At the tip of each arm of a spraying drone, one part must join rotor motor, arm, controller board and pod shells; 12,000 are needed a year. With the datum where arm axis and rotor axis cross (x outward, z up, in mm), the 38 mm tube, with its end bush, ends at x = −34 and is clamped from below by a cap with M3 screws at x −64 and −42, y ±23.5; the motor's foot sits at z = 20 on six M3 screws on a 45 mm circle, the first at 15° from x, around a 24 mm bore, free for 2 mm of its depth, in which a 15.5 mm shaft retainer turns; the shells screw on with M3 at (±18, ±34), at z = 24.2 above and 0.5 below. The board spans x −29.5 to 50 and y ±26.5 with its back at z = 9, on M2.5 screws at x −25.5 and 46, y ±22.5, and must stay dry and shed its heat, while the rotor pulls up with 114 N and twists with 4.3 N m.

Saddle, motor seat and board housing in one piece give the heat a short way out, and at 12,000 a year die casting in A380 makes that shape cheaply.

The inner end is a half saddle on the tube. The rest is a tray, open downward, in which the board can be potted. Its roof lies 2 mm above the board's back, which leaves room for thermal pads, and seven fins, 6 mm high, stand on top at the outer end.

Six bosses lift the motor's foot to z = 20. Their threads are blind, 5.8 mm deep, and the drill points stop 1.2 mm short of the tray, so potting can't leak out through them. The board's four M2.5 holes do run right through the roof; their screws carry an adhesive patch that seals the threads, and go in before the potting. A hollow collar centres the motor in its 24 mm bore and leaves the retainer free to turn. Four posts, tied to the tray's walls by short webs, take the shells' screws from both ends. The tray's side walls are 2.8 mm at the open edge, with 1.5° of draft outside; threads are cut after casting.

CAD program (build123d, mm):

```python
"""Motor mount."""

import math
from build123d import *

SIDES = (-1, 1)  # toward -y, toward +y
ARM_D = 38
ARM_END, POD_PIN = 34, 53
CLAMP_SPLIT = 0.5
POD_WALL = 1.8
POD_SEAM = 26
POD_POSTS = [(x, s * 34) for x in (-18, 18) for s in SIDES]
MOUNT_PLAN, MOUNT_UNDER, MOUNT_TOP, MOUNT_WALL = [(55, 31, 6), (-33.5, 31, 8)], 11, 14.5, 2.8
SADDLE_FROM = -71
SADDLE_TO = -30
SADDLE_R = 22.3
SADDLE_HALF = 27.6
SADDLE_LUG = 7.5
SADDLE_SCREWS = [(-POD_PIN + x, s * 23.5) for x in (-11, 11) for s in SIDES]
ESC_Z = 9
ESC_SCREWS = [(x, s * 22.5) for x in (-25.5, 46) for s in SIDES]
BEARING_D = 24
FOOT_Z = 20
FOOT_PCD = 45
FOOT_TAP = 5.8
BELL_WINDOWS = 6
BELL_WINDOW_AT = 15


def tan(degrees):
    return math.tan(math.radians(degrees))


def ring(radius, count, start=0):
    """Points evenly spaced on a circle."""
    return [(radius * math.cos(a), radius * math.sin(a)) for a in (math.radians(start + 360 * k / count) for k in range(count))]


def both_sides(half):
    """A whole outline from its half at +y, which runs from the outer end to the inner."""
    return half + [(x, -y, *r) for x, y, *r in reversed(half)]


def oblong(length, width, radius=0, x=0, y=0):
    return [(x + u * length / 2, y + v * width / 2, radius) for u, v in ((1, 1), (-1, 1), (-1, -1), (1, -1))]


def corners(points):
    """Each corner of an outline, with the ways to its two neighbours and its radius."""
    for before, here, after in zip(points[-1:] + points[:-1], points, points[1:] + points[:1]):
        at = Vector(here[:2])
        yield at, (Vector(before[:2]) - at).normalized(), (Vector(after[:2]) - at).normalized(), (*here, 0)[2]


def inset(points, by):
    """An anticlockwise outline, moved inward."""
    moved = []
    for at, back, on, radius in corners(points):
        first, second = Vector(back.Y, -back.X), Vector(-on.Y, on.X)
        at += (first + second) * (by / (1 + first.dot(second)))
        moved.append((at.X, at.Y, radius and max(radius - math.copysign(1, on.cross(back).Z) * by, 0.3)))
    return moved


def outline(points, plane=Plane.XY):
    """A sketch from corners (u, v) or (u, v, radius)."""
    stops = []
    for at, back, on, radius in corners(points):
        half = math.radians(back.get_angle(on)) / 2
        run = radius / math.tan(half)
        stops.append([at + back * run, at + (back + on).normalized() * (radius / math.sin(half) - radius), at + on * run] if radius else [at])
    edges = []
    for here, after in zip(stops, stops[1:] + stops[:1]):
        edges += [Edge.make_three_point_arc(*here)] if len(here) > 1 else []
        edges.append(Edge.make_line(here[-1], after[0]))
    return Face(Wire(edges)).moved(plane.location)


def prism(points, start, end, draft=0, plane=Plane.XY):
    """An outline raised from start to end, narrowing by the draft angle."""
    foot = outline(points, plane.offset(start))
    if not draft:
        return Solid.extrude(foot, plane.z_dir * (end - start))
    head = outline(inset(points, abs(end - start) * tan(draft)), plane.offset(end))
    return Solid.make_loft([foot.outer_wire(), head.outer_wire()], ruled=True)


def turned(profile):
    """A profile of (radius, z) revolved about z."""
    return Solid.revolve(outline(profile, Plane.XZ), 360, Axis.Z)


def pegs(points, d, start, end, draft=0, plane=Plane.XY):
    """Round bosses or holes, d across at start and narrowing toward end by the draft angle."""
    length = abs(end - start)
    seats = [Plane(plane.from_local_coords((u, v, start)), x_dir=plane.x_dir, z_dir=plane.z_dir * (end - start)) for u, v in points]
    return [Solid.make_cone(d / 2, d / 2 - length * tan(draft), length, seat) if draft else Solid.make_cylinder(d / 2, length, seat) for seat in seats]


def peg(d, start, end, draft=0, plane=Plane.XY):
    return pegs([(0, 0)], d, start, end, draft, plane)[0]


FOOT_SCREWS = ring(FOOT_PCD / 2, BELL_WINDOWS, BELL_WINDOW_AT)


def tray_room():
    with BuildPart() as room:
        add(prism(inset(both_sides(MOUNT_PLAN), MOUNT_WALL), CLAMP_SPLIT, MOUNT_UNDER, 3))
        fillet(room.edges().group_by(Axis.Z)[-1], 1)
        add(pegs(ESC_SCREWS, 6, ESC_Z, MOUNT_UNDER + 0.5, -4), mode=Mode.SUBTRACT)
    return room.part


def tube_seat():
    return peg(ARM_D, SADDLE_FROM - 2, -ARM_END + 2, plane=Plane.YZ) & prism(oblong(200, 100, 0, -ARM_END - 99), 0, ARM_D, 3)


drilled = True

saddle = oblong(SADDLE_TO - SADDLE_FROM, 2 * SADDLE_HALF, 2, (SADDLE_TO + SADDLE_FROM) / 2)
pilot = BEARING_D / 2
with BuildPart() as mount:
    add(peg(2 * SADDLE_R, SADDLE_FROM - 1, 0, plane=Plane.YZ))
    add(prism(inset(saddle, -1), 0, SADDLE_LUG))
    add(prism(saddle, CLAMP_SPLIT, POD_SEAM, 1.5), mode=Mode.INTERSECT)
    add(prism(both_sides(MOUNT_PLAN), CLAMP_SPLIT, MOUNT_TOP, 1.5))
    add(pegs(POD_POSTS, 8, CLAMP_SPLIT, POD_SEAM - POD_WALL, 1.2))
    add([prism(oblong(7, 5, 0, x, y - math.copysign(2.5, y)), CLAMP_SPLIT, MOUNT_TOP, 1.2) for x, y in POD_POSTS])
    add([prism(oblong(13, 2.2, 0.9, 34, y), MOUNT_TOP, MOUNT_TOP + 6, 2) for y in range(-21, 22, 7)])  # cooling fins
    add(pegs(FOOT_SCREWS, 6.6, FOOT_Z, MOUNT_TOP, -2))
    add(turned([(pilot - 2.6, MOUNT_TOP), (pilot + 0.1, MOUNT_TOP), (pilot - 0.15, FOOT_Z + 1.5, 0.5), (pilot - 2.2, FOOT_Z + 1.5, 0.5)]))  # centres the motor's base
    add([tray_room(), tube_seat()], mode=Mode.SUBTRACT)
    if drilled:
        add(pegs(SADDLE_SCREWS, 3, 0, SADDLE_LUG + 1) + pegs(POD_POSTS, 3, 0, POD_SEAM) + pegs(ESC_SCREWS, 2.5, ESC_Z, MOUNT_TOP), mode=Mode.SUBTRACT)
        with Locations([(x, y, FOOT_Z - FOOT_TAP) for x, y in FOOT_SCREWS]):
            add(turned([(0, FOOT_TAP), (0, -2), (1.25, -1.25), (1.25, 0), (1.5, 0), (1.5, FOOT_TAP)]), mode=Mode.SUBTRACT)  # blind, so that the tray stays tight

result = mount.part
```
